Quantity first: 2,000 a year, four to a gripper. The part lets an aluminium jaw slide 4 mm on a hardened, ground 5.94 mm rod.

The jaw has an 8 H7 bore, 14 mm deep from its outer face to the fixed tongue, which the jaw touches when shut. The part must not reach the tongue. Outside the jaw, the rod's full diameter continues for at least 5.5 mm, even with the jaw open. The next rod is 24 mm away, and a finger key 11 mm wide passes midway between the two.

A finger gripping alone tilts the jaw, so each part carries a couple of about 6.5 N·m along the rod, plus 176 N across it. It runs indoors, clean and dry, and is greased no more than once in 2 million cycles.

Length is what resists a tilting load, and the jaw offers only 14 mm. I use 13.5 mm of it, clear of the tongue, and add a 5 mm collar outside, for 18.5 mm on the rod.

Without the end chamfers 17.9 mm bears. The couple gives a peak pressure of 6 × 6,500 / (6 × 17.9²) = 20 MPa and the cross load adds about 2 MPa, which greased brass carries.

The collar is 12 mm across. Two of them leave 12 mm between, enough for the 11 mm key. It also sets the depth when the 8.03 mm shank is pressed in.

The bush is turned and reamed from C360 bar, which cuts fast and runs well on hard steel. A groove 4 mm long and 0.2 mm deep in the middle of the bore stores grease, where the tilting load is least.

The part in CadQuery (millimetres):

```python
"""Guide bush."""

import cadquery as cq

PRESS = 0.03
EDGE = 0.3  # broken edges and small lead-ins
GREASE_DEPTH = 0.2  # of the grease groove in the bore
GUIDE_D = 6
COLLAR_D, COLLAR_L = 12, 5
BUSH_D, BUSH_L, BUSH_GREASE_L = 8, 13.5, 4


def grease_groove(bore, length, z):
    """A store of grease in the middle of a bearing's bore."""
    return (
        cq.Workplane("XY", origin=(0, 0, z))
        .circle(bore / 2 + GREASE_DEPTH)
        .extrude(length / 2, both=True)
    )


bore = GUIDE_D
d = BUSH_D
length = BUSH_L
collar_d = COLLAR_D
collar_length = COLLAR_L

collar = cq.Workplane("XY").circle(collar_d / 2).extrude(-collar_length)
bush = (
    cq.Workplane("XY")
    .circle((d + PRESS) / 2)
    .extrude(length)
    .union(collar)
    .faces(">Z")
    .workplane()
    .hole(bore)
    .faces("<Z or >Z")
    .edges()
    .chamfer(EDGE)
    .cut(grease_groove(bore, BUSH_GREASE_L, (length - collar_length) / 2))
)

result = bush
```
